Design the floor and rear connector panel of a valve drive. Datum: x forward from the housing's rear face, y from the centreline, z up from the floor's underside.

- Housing: rests on the floor at z 1.5 and blocks it beyond x 23.5, except for a slot 28 wide that reaches x 35.8 and z 12.5. M3 screws enter from both sides at (28.4, z 5.7).
- Side frames: stand on the floor's edges, inner faces at y ±20.75. Their rear tabs need M3 threads at (-94.4, z 7), behind faces at y ±17.25. Nuts of 6.3 diameter on their inner faces at (-92.1, z 34.7) reach in to y ±19.25.
- Circuit board: four M3 standoffs at x -52 and 12.5, y ±13.
- 15-pin D-sub: flange against x -88.4, centre z 23.5, jack screws 33.3 apart.
- Switches to reach at z 37: rotary at y 9, four-way at y -7.5.
- Loads: 50 N forward on the plug; 2.6 W of heat to spread.
- 800 a year, indoors.

Floor, panel and all four lugs come from one blank of 1.5 mm DC01, laser cut, bent and zinc plated. The lugs' holes are drilled in line after bending, because bend scatter would put them out of line.

The front lugs stand on a tongue inside the housing's slot, 0.15 clear on each side, and the screws draw them out to its walls. The rear lugs fold back from the panel to meet the frame tabs. Holes of 4.2 take clinch nuts and standoffs.

The panel's foot is 29.1 wide, narrowed to leave the lugs room. The plug's 50 N acts 22.75 above the middle of the floor sheet: 1,140 N mm on a section modulus of 10.9 mm³ is 104 MPa, below the steel's yield of at least 140. Above the lugs the panel widens to 40.5, which clears the frames by 0.5 a side. From z 30.5 up it is 37 wide, and clears the frames' nuts by 0.75 a side. A round window and a rectangular one open onto the switches.

The part in CadQuery (millimetres):

```python
"""Bottom cover. Its underside lies at z = 0; the constants give heights from the housing's foot, 5.5 lower."""

import cadquery as cq
from math import radians, sin, tan

DEPTH = 139.4
WIDTH = 44.5
HOUSING_L = 38
PAD_H = 1.4  # raised front that stands in the host's panel
FRONT_X = HOUSING_L + PAD_H
FOOT_H = 7
COVER_SCREW_X = 28.4
COVER_SCREW_Z = 11.2
LUG_SLOT = (35.8, 28, 18, 3.5)  # length, width, ceiling and corner radius of the housing's slot for the lugs
SHEET = 1.5
BEND_R = 1.2
BEND_OUT = BEND_R + SHEET
CLINCH_HOLE = 4.2
REAR_JOGGLE = 3.5  # sinks the screw and its washer under the frame's side
REAR_SCREW = (-94.4, 12.5)
SLOPE = 40
REAR_X = round(FRONT_X - DEPTH + BEND_OUT * sin(radians(SLOPE)), 1)  # rear edge of the side frames and of the lugs that meet them
COVER_Z = FOOT_H - SHEET
COVER_REAR_X = -88.5
COVER_FRONT_X = 21.4
COVER_R = 2
LUG_L = 9
LUG_TOP = 15.7
LUG_Y = LUG_SLOT[1] / 2 - 0.15  # room for the brake's scatter; the screws draw the lugs home
PANEL_X = -88.4  # inner face
REAR_LUG_Y = WIDTH / 2 - SHEET - REAR_JOGGLE
PANEL_NECK = REAR_LUG_Y - BEND_OUT
PANEL_RELIEF = 1.6
PANEL_STEPS = ((21, 20.25), (36, 18.5))  # height at which each half width begins
PANEL_TOP = 50
REAR_LUG_W = 8.6
DSUB_Z = 29
DSUB_CUTOUT = (27.6, 11.4, 2.5)  # width, height, corner radius; as high as a DA-15's usual cut-out for rear mounting
SWITCH_Z = 42.5
ADDRESS_Y = 9
ADDRESS_WINDOW = 9
OPTIONS_Y = -7.5
OPTIONS_WINDOW = (13, 8)
STANDOFFS = [(x, y) for x in (-52, 12.5) for y in (-13, 13)]  # the rear pair stands clear of the pins under the circuit board as it goes in
DSUB_SCREWS = 33.3
JACK_HOLE = 3.4  # play for the D-sub, whose place its circuit boards set


def lug_pair(length, width, height):
    """A strip of sheet bent up into a lug at either end; it stands on z = 0."""
    centered = (True, True, False)
    outside = cq.Workplane("XY").box(length, width, height, centered=centered).edges("|X and <Z").fillet(BEND_OUT)
    inside = cq.Workplane("XY").box(length, width - 2 * SHEET, height, centered=centered).edges("|X and <Z").fillet(BEND_R)
    return outside.cut(inside.translate((0, 0, SHEET))).edges("|Y and >Z").fillet(COVER_R)


def dsub_opening(width, height, radius):
    """The D of a D-sub shell: its flanks lean in by 10 degrees."""
    lean = tan(radians(10))
    top = width / 2 + radius * lean
    return (
        cq.Workplane("YZ", origin=(PANEL_X, 0, DSUB_Z - COVER_Z))
        .polyline([(top, height / 2), (-top, height / 2), (height * lean - top, -height / 2), (top - height * lean, -height / 2)])
        .close()
        .extrude(-SHEET)
        .edges("|X")
        .fillet(radius)
    )


def cover_floor():
    root, tongue = PANEL_X + BEND_R + 1, LUG_Y - BEND_OUT - 1
    half = [(root, PANEL_NECK), (root + 1, PANEL_NECK), (root + 1, PANEL_NECK + PANEL_RELIEF), (COVER_REAR_X, PANEL_NECK + PANEL_RELIEF),
            (COVER_REAR_X, WIDTH / 2), (COVER_FRONT_X, WIDTH / 2), (COVER_FRONT_X, tongue), (COVER_SCREW_X + LUG_L / 2, tongue)]
    return (
        cq.Workplane("XY")
        .polyline([(x, -y) for x, y in half] + half[::-1])
        .close()
        .pushPoints(STANDOFFS)
        .circle(CLINCH_HOLE / 2)
        .extrude(SHEET)
        .edges("|Z and (>Y or <Y)")
        .edges(">X")
        .fillet(COVER_R)
    )


def cover_panel():
    """The wide upper part of the rear panel; the workplane's x is the cover's y, and its y is the height over the housing's foot."""
    (low, wide), (high, narrow) = PANEL_STEPS
    half = [(wide, low), (wide, high), (narrow, high), (narrow, PANEL_TOP)]
    plane = cq.Workplane("YZ", origin=(PANEL_X, 0, -COVER_Z))
    panel = (
        plane.polyline(half + [(-y, z) for y, z in half[::-1]])
        .close()
        .extrude(-SHEET)
        .edges("|X and >Z")
        .fillet(COVER_R)
    )
    address = plane.pushPoints([(ADDRESS_Y, SWITCH_Z)]).circle(ADDRESS_WINDOW / 2).extrude(-SHEET)
    options = (
        cq.Workplane("YZ", origin=(PANEL_X, OPTIONS_Y, SWITCH_Z - COVER_Z))
        .rect(*OPTIONS_WINDOW)
        .extrude(-SHEET)
        .edges("|X")
        .fillet(1)
    )
    jacks = (
        cq.Workplane("YZ", origin=(PANEL_X, 0, DSUB_Z - COVER_Z))
        .pushPoints([(-DSUB_SCREWS / 2, 0), (DSUB_SCREWS / 2, 0)])
        .circle(JACK_HOLE / 2)
        .extrude(-SHEET)
    )
    return panel.cut(address).cut(options).cut(dsub_opening(*DSUB_CUTOUT)).cut(jacks)


# Lugs that stand inside the housing
housing_lugs = lug_pair(LUG_L, 2 * LUG_Y, LUG_TOP - COVER_Z).translate((COVER_SCREW_X, 0, 0))

# Rear panel for the host's plug and the switches
root, neck_top = PANEL_X + BEND_R + 1, PANEL_STEPS[0][0] - COVER_Z
neck = (
    cq.Workplane("XZ", origin=(0, PANEL_NECK, 0))
    .polyline([(root, 0), (PANEL_X - SHEET, 0), (PANEL_X - SHEET, neck_top), (PANEL_X, neck_top), (PANEL_X, SHEET), (root, SHEET)])
    .close()
    .extrude(2 * PANEL_NECK)
    .edges(cq.selectors.NearestToPointSelector((PANEL_X, 0, SHEET)))
    .fillet(BEND_R)
    .edges("|Y and <X and <Z")
    .fillet(BEND_OUT)
)

# Lugs behind the frame's rear tabs
rear_lugs = (
    lug_pair(REAR_LUG_W, 2 * REAR_LUG_Y, PANEL_X - REAR_X)
    .rotate((0, 0, 0), (0, 1, 0), -90)
    .translate((PANEL_X, 0, REAR_SCREW[1] - COVER_Z))
)

screw_holes = (
    cq.Workplane("XZ", origin=(0, WIDTH / 2, 0))
    .pushPoints([(x, z - COVER_Z) for x, z in (REAR_SCREW, (COVER_SCREW_X, COVER_SCREW_Z))])
    .circle(CLINCH_HOLE / 2)
    .extrude(WIDTH)
)

result = (
    cover_floor()
    .union(housing_lugs)
    .union(neck)
    .union(cover_panel())
    .union(rear_lugs)
    .cut(screw_holes)
)
```
